This upright carries the right side of a cargo robot's deck and the inner end of a rocker's pivot pin. Datum: robot centre on the floor; x aft, y right, z up, in mm. Its inner face is at y 215.
- Deck: underside z 362; M5 screws at y 242, x 0, ±240, ±305, ±375; 4.3 kN static.
- Floor plate: top z 35. End beams reach x ±412.
- Bulkheads: x ±275 to ±280, crossing this part up to z 240.
- Pin: 25 diameter at x -230, z 160; keeper screws M5 at x -208.5, z 138 and 182.
- Motor: passes through at x 0, 80 wide, top z 130, moving 12 up and down.
- Castor plates beyond the bulkheads rise to z 178.
- A closed ring under the deck's edge is lowered over this part from above. Its opening reaches y 262, with corners of radius 42 about x ±380, y 218.
- Scanner arm: M5 at x 295 and 340, z 236. Cap: M4 at x 331 and 346, z 278.
- Cable clips: M5 at x ±245 and ±305, z 268. Cable bush: 24 hole at x 0, z 272.
- 300 a year.

The deck wants a ledge and the pin wants an upright, so one folded sheet does both: 5 mm S235, laser cut, with a 42 mm flange turned outward under the deck screws. Five millimetres gives an M5 screw six turns, so no nuts are needed.

The lower edge follows what passes below. An arch 108 wide, up to z 158, leaves about 14 mm over the motor at the top of its travel. Beyond each bulkhead the web stops at z 182, clear of the raised castor plates. A 5.2 mm slot up to z 240 lets each bulkhead run through to the outside in one piece.

The flange's corners are cut back 24 mm, since square ones would catch the ring as it is lowered. Two 190 x 76 windows take out about 1.1 kg and leave a 60 mm post between them for the cable bush. Threads and the pin's hole are cut after welding, which would otherwise pull them out of place.

The part in build123d (millimetres):

```python
"""Right web."""

import math
from build123d import *

SIDES = (-1, 1)
UP, DOWN, FORE, AFT, LEFT, RIGHT = (0, 0, 1), (0, 0, -1), (-1, 0, 0), (1, 0, 0), (0, -1, 0), (0, 1, 0)
LENGTH = 1000
WIDTH = 680
COVER = 2.5
END_LEAD_Y = 120
SIDE_LEAD_X = 230
LEAD_BUSH_Z = 51
PLATE, FLOOR_Z, FRAME_TOP = 5, 30, 362
FLOOR_TOP = FLOOR_Z + PLATE
WEB_Y, WEB_X, FLANGE_Y, WEB_NOSE_Z = 215, 412, 257, 182
BULKHEAD_X = 275
BULKHEAD_Z = 240
SIDE_Y = WIDTH / 2 - COVER - PLATE
MOTOR_WELL = 54
ARCH_Z = 158
ARM_Y = 240
ARM_T = 15
PIVOT_X = -230
PIVOT_Z = 160
SWING_Z = 150
PIN_D = 25
KEEPER_BITE = 4
KEEPER_H = 26
KEEPER_PITCH = 44
BOSS_PLAY = 0.25
BUSH_WALL = 1.5
SHIM_T, SHIMS_A_SIDE = 1, 2  # DIN 988; one to three a side take up 2 either way between the welded plates that hold the pin
SPIGOT_L = 17
MOTOR_L = 105
BRAKE_L = 35
ARM_OUT = ARM_Y + ARM_T
BOSS_IN = SHIMS_A_SIDE * SHIM_T + BOSS_PLAY + BUSH_WALL
BOSS_Y = WEB_Y + PLATE + BOSS_IN
BOSS_L = SIDE_Y - BOSS_IN - BOSS_Y
KEEPER_OUT = PIN_D / 2 - KEEPER_BITE + KEEPER_H / 2
CHEEK_X = BULKHEAD_X + PLATE + BOSS_L + 2 * BOSS_IN
DECK_SCREWS_XY = [(x, s * 242) for xs in ((-375, -305, 305, 375), (-240, 0, 240)) for x in xs for s in SIDES]  # end plates, then hatch
THIN = 2
PITCH_SCREWS_XZ = [(340, 236), (295, 236)]
CAP_SCREWS_XZ = [(331, 278), (346, 278)]
TRAY_Z = 190
TRAY_TOP = TRAY_Z + THIN
GROMMET_HOLE = 24
P_CLIP_T = 0.8  # thickness of the band
P_CLIP_HX = 17.0  # from the bundle's axis to the screw
CLIP_LEGS = 2 * P_CLIP_T + 0.2
CLIP_WASHER = (10, 1)
SIGNAL_Z, SIGNAL_CLIP_XS, POWER_Z, POWER_CLIP_XS = 285, (-305, -245, 245, 305), 168, (-100, 90)
SIDE_LEAD_Z = 272
BRAKE_PLUG_Y = ARM_OUT - SPIGOT_L - MOTOR_L - BRAKE_L / 2
COLUMN_BACK = -445
PRINTER_WAY_Y = 26
PRINTER_LEAD_Z = 808


def rounded(corners):
    """A face through corners (x, y) or (x, y, radius)."""
    points, ends = [Vector(*c[:2]) for c in corners], []
    for k, corner in enumerate(corners):
        here = points[k]
        a, b = (points[k - 1] - here).normalized(), (points[(k + 1) % len(points)] - here).normalized()
        half, r = math.radians(a.get_angle(b)) / 2, corner[2] if len(corner) > 2 else 0
        ends.append((here + a * (r / math.tan(half)), here + (a + b).normalized() * (r / math.sin(half) - r), here + b * (r / math.tan(half))) if r else (here,))
    arcs = [Edge.make_three_point_arc(*e) for e in ends if len(e) == 3]
    lines = [Edge.make_line(e[-1], f[0]) for e, f in zip(ends, ends[1:] + ends[:1])]
    face = Face(Wire(arcs + lines))
    return face if face.normal_at().Z > 0 else -face


def faces_of_strip(line, t, r):
    """Both faces of a sheet that lies left of the line, as corners with their bend radii."""
    points = [Vector(*p) for p in line]
    ways = [(b - a).normalized() for a, b in zip(points, points[1:])]
    left = [Vector(-w.Y, w.X) for w in ways]
    other = [p + (a + b) * (t / (1 + a.dot(b))) for p, a, b in zip(points, left[:1] + left, left + left[-1:])]
    turns = [a.cross(b).Z > 0 for a, b in zip(ways, ways[1:])]
    radii = ([0, *(r + t * k for k in turns), 0], [0, *(r + t * (not k) for k in turns), 0])
    return [[(p.X, p.Y, radius) for p, radius in zip(side, rs)] for side, rs in zip((points, other), radii)]


def strip(line, t, r):
    """The section of a bent sheet."""
    near, far = faces_of_strip(line, t, r)
    return rounded(near + far[::-1])


def at(x, y, z, axis=UP):
    return Location(Plane((x, y, z), z_dir=axis))


PIVOTS = [Location(Plane((PIVOT_X, s * BOSS_Y, PIVOT_Z), UP, (0, s, 0))) * Rot(0, 0, 90 - 90 * s) for s in SIDES]  # y points aft
PIVOTS += [Location(Plane((CHEEK_X - BOSS_IN, 0, SWING_Z), LEFT, FORE))]  # a third pin, not in this part; y points up
PRINTER_WAY = at(COLUMN_BACK, PRINTER_WAY_Y, PRINTER_LEAD_Z, AFT)
CLIPS = [Location(Plane((x, s * WEB_Y, z), DOWN, (0, -s, 0))) for s, z, xs in ((-1, POWER_Z, POWER_CLIP_XS), (1, SIGNAL_Z, SIGNAL_CLIP_XS)) for x in xs]
GROMMETS = [("End sill-1", at(PLATE + COVER - LENGTH / 2, -END_LEAD_Y, LEAD_BUSH_Z, AFT)), ("End sill-2", at(LENGTH / 2 - COVER - PLATE, END_LEAD_Y, LEAD_BUSH_Z, FORE)),
          ("Side frame-1", at(SIDE_LEAD_X, -SIDE_Y, LEAD_BUSH_Z, RIGHT)), ("Side frame-2", at(SIDE_LEAD_X, SIDE_Y, LEAD_BUSH_Z, LEFT)),
          ("Left web-1", at(0, -WEB_Y, SIDE_LEAD_Z, RIGHT)), ("Right web-1", at(0, WEB_Y, SIDE_LEAD_Z, LEFT))]
FRAME_GROMMETS, TRAY_GROMMETS = [place for plate, place in GROMMETS], [Pos(0, s * BRAKE_PLUG_Y, TRAY_TOP) for s in (-1, 0, 1)]
GROMMETS += [("Electrical tray-1", place) for place in TRAY_GROMMETS] + [("Column back-1", PRINTER_WAY)]
KEEPER_SCREWS = [pivot * at(e * KEEPER_PITCH / 2, KEEPER_OUT, WEB_Y - PLATE - BOSS_Y, DOWN) for pivot in PIVOTS for e in SIDES]
CLIP_WASHERS = [clip * Pos(P_CLIP_HX, 0, CLIP_LEGS) for clip in CLIPS]
CLIP_SCREWS = [washer * Pos(0, 0, CLIP_WASHER[1]) for washer in CLIP_WASHERS]
side = 1

slot = (BULKHEAD_X - 0.1, BULKHEAD_X + PLATE + 0.1)
with BuildPart() as plate:
    extrude(Plane.YZ * strip([(FLANGE_Y, FRAME_TOP), (WEB_Y, FRAME_TOP), (WEB_Y, FLOOR_TOP)], PLATE, PLATE), WEB_X, both=True)
    with BuildSketch(Plane.XZ):
        for e in SIDES:  # over the castor, and the slot for the bulkhead
            add(rounded([(e * x, h) for x, h in ((slot[0], 0), (slot[0], BULKHEAD_Z), (slot[1], BULKHEAD_Z), (slot[1], WEB_NOSE_Z), (LENGTH, WEB_NOSE_Z), (LENGTH, 0))]))
        RectangleRounded(2 * MOTOR_WELL, 2 * ARCH_Z, 15)
        with Locations((0, 272)), GridLocations(250, 0, 2, 1):
            RectangleRounded(190, 76, 25)
    extrude(amount=-WIDTH, mode=Mode.SUBTRACT)
    with BuildSketch():  # the flange's corners clear the ring that is lowered over them
        for e in SIDES:
            add(rounded([(e * WEB_X, FLANGE_Y - 24), (e * WEB_X, FLANGE_Y), (e * (WEB_X - 24), FLANGE_Y)]))
    extrude(amount=FRAME_TOP, mode=Mode.SUBTRACT)
    with Locations(at(PIVOT_X, WEB_Y, PIVOT_Z, LEFT)):
        Hole(PIN_D / 2, 2 * PLATE)
    with Locations(*[at(side * x, WEB_Y, z, LEFT) for x, z in CAP_SCREWS_XZ]):
        Hole(4 / 2, 2 * PLATE)
    with Locations(*KEEPER_SCREWS[2:4], *[at(side * x, WEB_Y, z, LEFT) for x, z in PITCH_SCREWS_XZ]):
        Hole(5 / 2, 3 * PLATE)
    with Locations(*[at(x, y, FRAME_TOP) for x, y in DECK_SCREWS_XY if y > 0]):
        Hole(5 / 2, 2 * PLATE)
    if side < 0:
        mirror(about=Plane.XZ, mode=Mode.REPLACE)
    with Locations(*[p for p in CLIP_SCREWS if p.position.Y * side > 0]):
        Hole(5 / 2, 2 * PLATE)
    with Locations(*[p for p in FRAME_GROMMETS if abs(p.position.Y - side * WEB_Y) < 1]):
        Hole(GROMMET_HOLE / 2, 2 * PLATE)

result = plate.part
```
